In a circuit breaker's spring drive, each of the two main springs rests on a moving plate that slides on two upright rods. Design the rod; all four are the same.

- Datum: the underside of a 20 mm steel base plate, from which the rod hangs.
- Spring plate: runs on the rod with a PTFE-lined bush, 30 mm bore, 20 mm long. Its underside works 251 to 391 mm below the datum, and goes down to 438 mm when a spring is slackened.
- Side load: the crank's strap pushes the plate sideways with 21 kN x 60/482 = 2.6 kN, shared by two rods, 317 mm down.
- A 20 mm tie plate joins the lower ends of all four rods. Its M16 bolts have 10 mm heads.
- The cabinet floor lies 537 mm below the datum.
- Fitted by hand from below.
- Dry cabinet, 10,000 operations, 1200 rods a year.

Bright C45 bar is turned at both ends, then ground to 29.90 mm and chromed 0.02 mm thick. That makes 29.94 mm, which leaves 0.06 mm in the bush. Chrome gives the PTFE lining a hard, smooth surface to run on.

The rod is 500 mm long below the plate. That is 62 mm more than the slackened spring needs, so the two spanner flats, 27 mm apart on the last 10 mm, never enter the bush. Tie and bolt heads take another 30 mm and stay 7 mm off the floor.

At the top, an M20 x 1.5 thread, 19 mm long, draws a full shoulder against the base plate. A groove at the thread's root lets the shoulder seat flat. The shoulder goes up through the bush with only 0.03 mm to spare all round, so a sharp outer edge would shave the PTFE lining. This edge therefore has a 1 mm x 45° chamfer, polished smooth; the shoulder still seats on a face 28 mm across.

Hanging free, a rod with half the side load would bend 1300 x 317³ / (3 x 210,000 x 39,800) = 1.7 mm. It therefore relies on the tie, and its lower end is faced square, with an M16 thread 28 mm deep, so that the bolt can clamp the tie against it.

The part in build123d (millimetres):

```python
"""Guide rod."""

from build123d import *

Z = Vector(0, 0, 1)
ON_BASE = (Align.CENTER, Align.CENTER, Align.MIN)
CUT = Mode.SUBTRACT
RUN = 0.06
UNDERCUT = 0.75
PITCH = {3: 0.5, 4: 0.7, 5: 0.8, 6: 1, 8: 1.25, 10: 1.5, 12: 1.75, 16: 2, 20: 2.5}
CHASSIS_T = 20
GUIDE_D = 30
GUIDE_L = 500
GUIDE_THREAD = 20
GUIDE_FLATS = 27
GUIDE_FLAT_L = 10


def outline(points, plane=Plane.XY):
    """A closed outline; a third number rounds that corner."""
    with BuildSketch(plane) as sketch:
        Polygon(*[p[:2] for p in points], align=None)
        for u, v, radius in [p for p in points if len(p) == 3]:
            fillet(sketch.vertices().sort_by_distance((u, v, 0))[0], radius)
    return sketch.sketch


def turn(profile, mode=Mode.ADD):
    """Revolves a profile of (radius, z) about z."""
    revolve(outline(profile, Plane.XZ), Axis.Z, mode=mode)


def stepped(start, *steps, undercuts=()):
    """A shaft along z from start, in steps of (diameter, z at which it ends). Shoulders at the undercuts' z get a round groove for the grinding wheel."""
    ends = [start, *[z for _, z in steps]]
    with BuildSketch(Plane.XZ) as section:
        Polygon((0, start), *[p for (d, z1), z0 in zip(steps, ends) for p in ((d / 2, z0), (d / 2, z1))], (0, ends[-1]), align=None)
        for (d, z), (beyond, _) in zip(steps, steps[1:]):
            if z in undercuts:
                with Locations((d / 2, z - UNDERCUT) if d < beyond else (beyond / 2, z + UNDERCUT)):
                    Circle(UNDERCUT, mode=CUT)
    revolve(section.sketch, Axis.Z)


def boss(d, length, places=((0, 0, 0),), along=Z, mode=Mode.ADD):
    with Locations(*[Plane(Vector(*p), z_dir=along).location for p in places]):
        Cylinder(d / 2, length, align=ON_BASE, mode=mode)


def bore(d, length, places=((0, 0, 0),), along=Z):
    boss(d, length, places, along, CUT)


def drill(d, depth, places=((0, 0, 0),), along=Z):
    """Blind holes that end in the drill's point."""
    with BuildPart() as tool:
        turn([(0, 0), (d / 2, 0), (d / 2, depth), (0, depth + 0.3 * d)])
    with Locations(*[Plane(Vector(*p), z_dir=along).location for p in places]):
        add(tool.part, mode=CUT)


def tap(m, depth, places=((0, 0, 0),), along=Z, pitch=None):
    """Blind tapped holes, drilled three pitches deeper than the thread."""
    pitch = pitch or PITCH[m]
    drill(round(m - pitch, 1), depth + 3 * pitch, places, along)
    bore(m, depth, places, along)


def relief(d, pitch, shoulder, way, inside=False):
    """The groove in which a thread ends, two pitches wide from its shoulder toward way."""
    floor, crest = (d + 0.5, d - 2 * pitch) if inside else (d - 1.5 * pitch, d)
    groove(floor, crest, shoulder, shoulder + way * 2 * pitch)


def groove(d0, d1, z0, z1):
    turn([(d0 / 2, z0), (d1 / 2, z0), (d1 / 2, z1), (d0 / 2, z1)], CUT)


with BuildPart() as part:
    stepped(-GUIDE_L, (GUIDE_D - RUN, 0), (GUIDE_THREAD, CHASSIS_T - 1))
    chamfer(part.edges().filter_by(GeomType.CIRCLE).sort_by_distance((GUIDE_D / 2, 0, 0))[0], 1)  # leads the shoulder through the bush; polished
    relief(GUIDE_THREAD, 1.5, 0, 1)
    with Locations((0, 0, -GUIDE_L)), GridLocations(0, GUIDE_FLATS + GUIDE_D, 1, 2):
        Box(GUIDE_D, GUIDE_D, GUIDE_FLAT_L, align=ON_BASE, mode=CUT)
    tap(16, 28, [(0, 0, -GUIDE_L)])

result = part.part
```
